A 55 kg laser source needs a shelf inside our cabinet, above a water chiller. 200 a year.

Datum: the middle of the shelf, at the top of its two support beams; y runs to the rear. The beams are 40 mm wide, run across the cabinet at y = ±414 mm, and have M5 threads at x = ±350 mm. Their positions may be a millimetre out, since the frame is welded. Nothing supports the shelf between them.

The laser's lugs take M5 screws at x = ±235 mm, y = −326 and 194 mm, with nuts underneath. The chiller's top is 48 mm below the datum.

Shelf and laser slide in together from the front, between posts 730 mm apart. Expect damp air from the chiller.

The shelf spans 828 mm between its screw lines with free sides, so stiffness decides the shape. A flat 2 mm sheet would sag about 30 mm under the laser. Folding both long edges up by 25 mm makes the section some 37 times stiffer, and the flanges then sag about 1 mm. The laser's lugs stand 127 mm inside them, where the flat sheet dishes by up to 3 mm more. The rear lugs can so sink up to 4 mm, which the 48 mm above the chiller allows. The largest moment, about 58 N m at the rear lugs with the shelf's own 10 kg, gives 75 N/mm² at the flange edges.

The flanges point up because they run the full 858 mm, over the beams. The width of 724 mm passes the posts with 3 mm on each side.

Galvanised sheet stands the damp air without a coating step. Laser cutting and two folds need no special tool at 200 a year. The beam screws get 7 mm holes, which take up the frame's welding error, and the laser's screws 6 mm holes.

The model, in CadQuery:

```python
"""Shelf."""

import cadquery as cq

CAB_W, CAB_L = 830, 1680


def grid(firsts, seconds):
    return tuple((a, b) for a in firsts for b in seconds)


def both(v, centre=0):
    return centre - v, centre + v


POST_FRONT = 50
RAIL_W = 40
GAP_W = CAB_W - 2 * POST_FRONT
LOCK_YS = both(688, CAB_L / 2)
PARTITION_Y = 1000
SHELF_BEAM_YS = (LOCK_YS[0], PARTITION_Y - RAIL_W / 2)
DECK_SCREW_X = 350
DECK_T, DECK_W = 2, GAP_W - 6  # floor and shelf
SHELF_L = SHELF_BEAM_YS[1] - SHELF_BEAM_YS[0] + 30
SHELF_Y = sum(SHELF_BEAM_YS) / 2
SHELF_H = 25
LASER_SCREWS = grid(both(235), (240, 760))
SHELF_SCREWS = grid(both(DECK_SCREW_X), SHELF_BEAM_YS)


def tray(w, h, t, height):
    """A panel of outside size w by h, with flanges of the given height on its sides E and W."""
    outside = (
        cq.Workplane("XY")
        .box(w, h, height, centered=(True, True, False))
        .edges("|Y and <Z")
        .fillet(2 * t)
    )
    inside = (
        cq.Workplane("XY", origin=(0, 0, t))
        .box(w - 2 * t, h, height, centered=(True, True, False))
        .edges("|Y and <Z")
        .fillet(t)
    )
    return outside.cut(inside)


def screw_holes(points, d):
    return (
        cq.Workplane("XY")
        .pushPoints([(x, y - SHELF_Y) for x, y in points])
        .circle(d / 2)
        .extrude(DECK_T)
    )


def make_shelf():
    return (
        tray(DECK_W, SHELF_L, DECK_T, SHELF_H)
        .cut(screw_holes(SHELF_SCREWS, 7))
        .cut(screw_holes(LASER_SCREWS, 6))
    )


result = make_shelf()
```
